The cross shaft of a robot shoulder is pushed into its yoke from behind. This part then closes the yoke and carries the shaft's rear end. Datum: the shaft's axis, with x towards the shoulder cylinder.

The yoke offers a flat seat from x = 11.5 to 21, 24 mm high, with M2.5 threads at x = 14, 7 mm above and below the axis. The cylinder begins at x = 21. Elsewhere the moving arm sweeps past at 21.4 mm radius.

The shaft runs in a flanged bush, 7 mm outside and 4 mm long under its flange. The flange, 10 mm across and 1 mm thick, lies on the plate's inner face. A 3 mm stop pin at x = 6.6 stands 4.7 mm out of the inner face. The shaft's lobe strikes it between 1.1 and 3.6 mm off that face, with 2.2 N m at worst.

Outside sits a sensor board, on M2 screws 8.6 mm below the axis at x = ±3.5. Its spacers must bear 23 mm from the yoke's middle; the seat is at 19.5 mm. Two a year.

Seat and spacers are 23 - 19.5 = 3.5 mm apart, so this is a flat plate, 33 × 24 × 3.5 mm. It runs from the cylinder to x = -12, where its corners reach 17 mm from the axis and clear the arm.

The bush is pressed into a reamed 7 mm hole. Two M2.5 screws with sunk heads hold the plate to the yoke, and the board's M2 threads go right through.

The stop sets the limit. At 6.6 mm, 2.2 N m is about 330 N on a pin held over 3.3 mm, and I estimate 270 MPa at the edge of its hole. That is close to the yield of 6061-T6, so the stop must be tested. A larger radius would ease it, but the shaft's lobe sets the place. Between pin and bush 1.6 mm of metal remains. The bush's flange is closer: fully round, it would clear the pin by only 6.6 - 1.5 - 5 = 0.1 mm, and a bought flange can be larger than that allows. So before the bush is pressed in, a flat is filed on its flange, 4.5 mm from the axis, and turned towards the pin. That leaves 6.6 - 1.5 - 4.5 = 0.6 mm between them, whatever the flange's diameter.

The plate is milled from flat bar, and its bush hole is reamed.

The model, in build123d:

```python
"""Rear cheek."""

from build123d import *

EDGE = 0.3  # lead-in on seats, spigots and shaft ends
PRESS = 0.02
CLEARANCE = {1.6: 1.8, 2: 2.2, 2.5: 2.7, 3: 3.4}
SUNK_HEAD = 2.24  # ISO 10642 head, in thread diameters
SPACER_H = 2
SENSOR_HOLES = [(8.6, 3.5), (8.6, -3.5)]
DRUM_FRONT = 21
YOKE_W = 46
YOKE_H = 24
YOKE_TIP = -12
REAR_CHEEK = 3.5
CHEEK_SCREWS = [(14, 7), (14, -7)]
REAR_INSIDE = YOKE_W / 2 - REAR_CHEEK
CROSS_SHAFT = 5
SHOULDER_BUSH = dict(bore=CROSS_SHAFT, d=7, grip=PRESS, length=4, flange=10, flange_t=1)  # PTFE-lined, ISO 3547; a flat is filed on its flange, 4.5 from the axis, and faces the stop pin
CHEEK_PIN = 3
CHEEK_PIN_R = 6.6


def spot(origin, normal, x_dir=None):
    """A place on a face, with z pointing out of the work."""
    return Location(Plane(origin=origin, x_dir=x_dir, z_dir=normal))


def board_spots(board, holes, height):
    return [board * Pos(x, y, height) for x, y in holes]


PY = (0, 1, 0)
NZ = (0, 0, -1)
ABDUCTION_SENSOR = spot((0, YOKE_W / 2 + SPACER_H, 0), PY, NZ)
CHEEK_SPOTS = [spot((x, YOKE_W / 2, z), PY) for x, z in CHEEK_SCREWS]
CHEEK_PIN_SPOT = spot((CHEEK_PIN_R, YOKE_W / 2, 0), PY)


def half_section(outline, axis="Z"):
    """The face that is revolved for a turned outline."""
    place = {"X": lambda r, h: (h, r, 0), "Y": lambda r, h: (r, h, 0), "Z": lambda r, h: (r, 0, h)}[axis]
    return Face(Wire.make_polygon([place(d / 2, h) for d, h in outline]))


def solid_bar(outline):
    return [(0, outline[0][1]), *outline, (0, outline[-1][1])]


def hole_tool(outline):
    return Solid.revolve(half_section(solid_bar(outline)) if outline[-1][0] else half_section([(0, outline[0][1]), *outline]), 360, Axis.Z)


def reamed(d, depth):
    """A through hole with a lead-in at both ends."""
    return hole_tool([(d + 2 * EDGE, 0), (d, -EDGE), (d, EDGE - depth), (d + 2 * EDGE, -depth)])


def through(d, depth):
    return hole_tool([(d, 0), (d, -depth)])


def countersunk(m, depth):
    head, d = SUNK_HEAD * m, CLEARANCE[m]
    return hole_tool([(head + 0.6, 0.3), (d, (d - head) / 2), (d, -depth)])


with BuildPart() as cheek:
    with Locations((YOKE_TIP, REAR_INSIDE, 0)):
        Box(DRUM_FRONT - YOKE_TIP, REAR_CHEEK, YOKE_H, align=(Align.MIN, Align.MIN, Align.CENTER))
    with Locations(spot((0, YOKE_W / 2, 0), PY)):
        add(reamed(SHOULDER_BUSH["d"], REAR_CHEEK), mode=Mode.SUBTRACT)
    with Locations(*CHEEK_SPOTS):
        add(countersunk(2.5, REAR_CHEEK), mode=Mode.SUBTRACT)
    with Locations(*board_spots(ABDUCTION_SENSOR, SENSOR_HOLES, -SPACER_H)):
        add(through(2, REAR_CHEEK), mode=Mode.SUBTRACT)
    with Locations(CHEEK_PIN_SPOT):
        add(through(CHEEK_PIN, REAR_CHEEK), mode=Mode.SUBTRACT)

result = cheek.part
```
